In a robot's hydraulic counterbalance, this part links the piston to an eye on the swinging arm and always pulls: 24.5 kN in normal work, and 42 kN when the safety valve opens at 200 bar. The piston's front face and the eye's rear face lie 374 mm apart, and behind each face there are 36 mm of depth to hold an end. Between them it slides some 210 mm through a bronze bush and a lip seal, both for 36 mm, with oil inside and a cloth bellows outside. Build rate: 300 cylinders a year.

Because it only pulls, buckling doesn't matter, and the seal fixes the diameter at 36 mm. What remains is to hold both ends and give the seal a lasting surface.

Each end has an M24 thread, 34 mm long with its relief, so it stops 2 mm short of the bottom and the rod's shoulder seats on the face. The 7 mm relief, 20 mm across, lets the thread run out before that shoulder. It is also the weakest section: 42 kN on 314 mm² makes 134 MPa, which 42CrMo4 bears easily even under changing load.

The bar is turned to 442 mm overall. The sliding part is then ground and hard-chromed to 0.04 mm under size, against wear by the lip and rust under the bellows. Chamfers of 1.5 mm help it into the seal.

The model, in OpenSCAD:

```openscad
// Piston rod.

$fn = 96;

ROD = 36;
PISTON = [-515, -462];  // from the rod's pin
EYE_NECK = 88;
ROD_THREAD = 34;
PLAY = 0.04;

rod = (ROD - PLAY) / 2;
back = PISTON[1];
neck = -EYE_NECK;
edge = 1.5;

// (r, z) corners of one end, from the rod's shoulder at z out to the axis; way is 1 up, -1 down.
function end(z, way) = [
    [rod, z - edge * way],
    [rod - edge, z],
    [10, z],
    [10, z + 7 * way],
    [12, z + 7 * way],
    [12, z + (ROD_THREAD - edge) * way],
    [12 - edge, z + ROD_THREAD * way],
    [0, z + ROD_THREAD * way]
];

function reversed(points) = [for (i = [len(points) - 1 : -1 : 0]) points[i]];

rotate_extrude()
    polygon(concat(reversed(end(back, -1)), end(neck, 1)));
```
